Setters note a robot's working height for each mould, and read it where a pointer passes a column. Design the graduated part that they read.

It goes on a flat face of an anodised aluminium upright, 11.3 mm wide and 380 mm long. Measured from the upright's foot, the pointer travels from 119 to 326 mm and passes close by without touching. Readings to 5 mm are enough. The part sees oil, mould release spray and wiping, carries no load, and must stay legible for the machine's life. Quantity: 300 a year.

Printing would wear off under solvent and rags, so the marks are engraved. One laser set-up engraves and cuts the strip from 0.61 mm stainless 304, which needs no coat.

The strip is 11 mm wide, to lie wholly on the flat, and 340 mm long. Its marks run from 10 to 330 mm. Set 32 mm above the upright's foot, they cover 42 to 362 mm, well past both ends of the pointer's travel.

There are 65 marks at 5 mm. Every tenth is 7 mm long, every other one 5 mm and the rest 3 mm, so 50 and 10 mm steps can be counted at a glance without figures. Each is 0.2 mm wide and 0.3 mm deep, half the sheet. The strip has no holes, since glue holds something this light, and its corners are rounded by 1 mm.

The model, in build123d:

```python
"""Scale."""

import functools
from build123d import *

X, Y, Z = Vector(1, 0, 0), Vector(0, 1, 0), Vector(0, 0, 1)
CUT = Mode.SUBTRACT
SCALE_L = 340
SCALE_W = 11
SCALE_T = 0.61
SCALE_STEP = 5


def outline(corners):
    """A face through corners (u, v) or (u, v, radius)."""
    turn = sum(a[0] * b[1] - b[0] * a[1] for a, b in zip(corners, corners[1:] + corners[:1]))
    face = Face(Wire.make_polygon([c[:2] for c in (corners if turn > 0 else corners[::-1])]))
    for u, v, r in (c for c in corners if len(c) == 3 and c[2]):
        face = face.fillet_2d(r, [face.vertices().sort_by_distance((u, v, 0))[0]])
    return face


def oblong(u0, u1, v0, v1, r=0):
    return [(u0, v0, r), (u1, v0, r), (u1, v1, r), (u0, v1, r)]


def prism(corners, axis, start, end, mode=Mode.ADD, taper=0):
    """Extrudes an outline along "x" (drawn in y, z), "y" (in x, z) or "z" (in x, y)."""
    plane, way = {"x": (Plane.YZ.offset(start), X), "y": (Plane.XZ.offset(-start), Y), "z": (Plane.XY.offset(start), Z)}[axis]
    extrude(plane * outline(corners), abs(end - start), dir=way if end > start else -way, taper=taper, mode=mode)


def piece(make):
    """Builds a piece once, and keeps its blank before drilling and its hole table."""

    @functools.cache
    @functools.wraps(make)
    def built(*args):
        p = make(*args)
        part = p.part
        HOLE_TABLES[make.__name__, args] = getattr(p, "blank", part), getattr(p, "holes", [])
        return part

    return built


HOLE_TABLES = {}


def scale_ticks():
    """Place and length of each tick."""
    return [(y, 7 if k % 10 == 0 else 5 if k % 2 == 0 else 3) for k, y in enumerate(range(10, SCALE_L - 9, SCALE_STEP))]


@piece
def make_scale():
    with BuildPart() as p:
        prism(oblong(0, SCALE_W, 0, SCALE_L, 1), "z", 0, SCALE_T)
        p.blank, p.holes = p.part, []
        with BuildSketch(Plane.XY.offset(SCALE_T)):
            for y, length in scale_ticks():
                with Locations((SCALE_W - 1 - length / 2, y)):
                    Rectangle(length, 0.2)
        extrude(amount=-0.3, mode=CUT)
    return p


result = make_scale()
```
